A hinged cover, 424 mm wide and of 1.5 mm sheet, is lifted by a handle in its middle with about 25 N. It is too limp across its width there. I'd like a stiffener for its underside.

Measure from the handle's middle: x across the cover, y toward the hinge, z down from the cover's underside. The handle's M6 screws come up from below at x ±47, through 6.6 mm holes in the cover, and their heads are 12 mm wide and 4.6 mm high. These screws must pass through the stiffener as well.

When the cover is shut, the box's top flanges lie directly under it from x ±196 outward. Toward the hinge, a bracket on the cover begins at y 22. The stiffener is joined to the cover before painting. One per unit, 2,000 a year.

What the cover lacks is depth, so the stiffener is a channel with its flanges pointing down. Two flanges 12 mm high give 2 x 1.5 x 12³ / 12 = 430 mm⁴ by themselves. A flat strip of the same 36 mm width, welded on, would only double the cover's thickness there and add 36 x (3³ - 1.5³) / 12 = 71 mm⁴.

It is laser-cut and bent from 1.5 mm DC01, the same thickness as the cover. That suits spot welding, and the two are painted together.

The length of 360 mm takes it across most of the cover and still leaves 16 mm to the box's flange at each end. At 36 mm wide it stays 4 mm clear of the bracket.

The web lies against the cover, so the handle's screws clamp both sheets and pull on the channel directly. Their heads sit between the flanges. The web's holes are 7.5 mm, wider than the cover's, so that only the cover places the handle.

The part in CadQuery (millimetres):

```python
"""Cover stiffener. A channel, spot-welded across the cable cover; the handle's screws pass through it.
Here z points up from the cover's upper face, so the cover's underside is at z = -1.5"""

import cadquery as cq

SHEET = 1.5
WIDE_HOLE = 7.5  # for M6, with room, as the cover's holes place the handle
STIFFENER_L, STIFFENER_W, STIFFENER_H = 360, 36, 12  # under the cable cover's handle
HANDLE_PITCH = 94
HANDLE_FEET = [(x, 0) for x in (-HANDLE_PITCH / 2, HANDLE_PITCH / 2)]

bottom = -SHEET - STIFFENER_H

inside = (
    cq.Workplane("XY", origin=(0, 0, bottom))
    .box(STIFFENER_L, STIFFENER_W - 2 * SHEET, STIFFENER_H - SHEET, centered=(True, True, False))
    .edges("|X and >Z")
    .fillet(SHEET)
)

stiffener = (
    cq.Workplane("XY", origin=(0, 0, bottom))
    .box(STIFFENER_L, STIFFENER_W, STIFFENER_H, centered=(True, True, False))
    .edges("|X and >Z")
    .fillet(2 * SHEET)
    .cut(inside)
    .copyWorkplane(cq.Workplane("XY", origin=(0, 0, -SHEET)))
    .pushPoints(HANDLE_FEET)
    .hole(WIDE_HOLE)
)

result = stiffener
```
